Students should see the gears and wiring in a robot's upper arm through this cover, which keeps fingers out and grease in; 200 a year, indoors. From the elbow axis on the arm's rim, X toward the shoulder, the rim follows a 108 mm radius round the origin and 12 mm corners centred at (468, ±98), (531, ±96), (568, ±75) and (599, ±21), with 15 mm hollows for screw access at (500, ±92) and (580, ±46). It has M4 threads at (-104, 0), (-59.7, ±85.2), (45, ±103.5), (185, 275, 370 and 465, ±104.5), (533.5, ±103.2) and (606.1, ±22.6), under a gasket 0.85 mm thick when clamped; a 194 mm wheel at X 112.5 turns up to 40 mm above the rim, and its 36 mm end washer reaches 44 mm.

Seeing the gears calls for a clear sheet, and 200 covers a year call for cheap tooling. I vacuum-form PETG, then drill and trim it.

The flat rim is 2 mm thick and ends just under 1 mm outside the arm's edge, hollows included. Its seventeen holes of 4.5 mm match the threads and press the gasket all round.

The dome rises 49 mm, or 47 inside. On the clamped gasket that leaves 0.85 + 47 - 44 = 3.85 mm over the turning washer. Round the wheel the dome starts at 105 mm radius. At the height of the wheel's upper face about 4 mm remain beside the teeth.

The walls lean 3° so that the cover leaves its mould, and the top edge is rounded to 8 mm so that the sheet isn't drawn thin there.

CAD program (CadQuery, mm):

```python
"""Upper arm cover. Z = 0 is its underside, which lies on the clamped gasket, 0.85 mm above the arm's rim."""

import math
import cadquery as cq


def polar(radius, angle, centre=(0, 0)):
    return centre[0] + radius * math.cos(math.radians(angle)), centre[1] + radius * math.sin(math.radians(angle))


def both_sides(*points):
    """The points, then their mirror images across X in reverse order."""
    return [*points, *[(x, -y, *rest) for x, y, *rest in reversed(points) if y]]


UPPER_ARM = 500
OUTPUT_GEAR_RADIUS = 2.5 * 75 / 2
OUTPUT_PINION_RADIUS = 2.5 * 15 / 2
PINION_AT = (OUTPUT_GEAR_RADIUS + OUTPUT_PINION_RADIUS, 0)
ARM_PCD = 184
SHOULDER_AT = (UPPER_ARM, 0)
ARM = both_sides((*polar(101, 12, SHOULDER_AT), 14), (*polar(ARM_PCD / 2, 30, SHOULDER_AT), -13), (*polar(101, 48, SHOULDER_AT), 14),
                 (*polar(101, 72, SHOULDER_AT), 14), (*polar(ARM_PCD / 2, 90, SHOULDER_AT), -13), (UPPER_ARM - 32, 98, 14), (0, 0, 110))
ARM_DOME, ARM_DOME_HEIGHT = [(490, 0, 72), (*PINION_AT, 105), (0, 0, 90), (*PINION_AT, 105)], 49
ARM_COVER_SCREWS = both_sides(*[polar(108.5, angle, SHOULDER_AT) for angle in (12, 72)], *[(x, 104.5) for x in (465, 370, 275, 185)], (45, 103.5), polar(104, 125), (-104, 0))
ARM_COVER = [(x, y, r - 1) for x, y, r in ARM]
COVER = 2
COVER_DRAFT = 3
COVER_EDGE = 8


def wrap(circles, grow=0):
    """A taut line anticlockwise round circles (x, y, r; r < 0 in a hollow): centre, radius, first and last angle of each arc."""
    normals = []
    for (x0, y0, r0), (x1, y1, r1) in zip(circles, circles[1:] + circles[:1]):
        normals.append(math.degrees(math.atan2(y1 - y0, x1 - x0) - math.acos((r0 - r1) / math.hypot(x1 - x0, y1 - y0))))
    arcs = []
    for k, (x, y, r) in enumerate(circles):
        turn = (normals[k] - normals[k - 1]) % 360
        arcs.append(((x, y), r + grow, normals[k - 1], normals[k - 1] + (turn if r > 0 else turn - 360)))
    return arcs


def outline(circles, z=0, grow=0):
    arcs = wrap(circles, grow)
    centre, r, _, last = arcs[-1]
    sketch = cq.Workplane("XY", origin=(0, 0, z)).moveTo(*polar(r, last, centre))
    for centre, r, first, last in arcs:
        sketch = (
            sketch.lineTo(*polar(r, first, centre))
            .threePointArc(polar(r, (first + last) / 2, centre), polar(r, last, centre))
        )
    return sketch.close()


def lean(height, draft):
    return abs(height) * math.tan(math.radians(draft))


def drafted(circles, z0, z1, grow, draft):
    """An extrusion that narrows from z0 to z1."""
    wires = [outline(circles, z0, grow).val(), outline(circles, z1, grow - lean(z1 - z0, draft)).val()]
    return cq.Workplane(obj=cq.Solid.makeLoft(wires, True))


def dome(circles, height, edge, wall=0):
    return drafted(circles, 0, height - wall, -wall, COVER_DRAFT).faces(">Z").edges().fillet(edge - wall)


result = (
    outline(ARM_COVER)
    .extrude(COVER)
    .union(dome(ARM_DOME, ARM_DOME_HEIGHT, COVER_EDGE))
    .cut(dome(ARM_DOME, ARM_DOME_HEIGHT, COVER_EDGE, COVER))
    .cut(cq.Workplane("XY").pushPoints(ARM_COVER_SCREWS).circle(4.5 / 2).extrude(COVER))
)
```
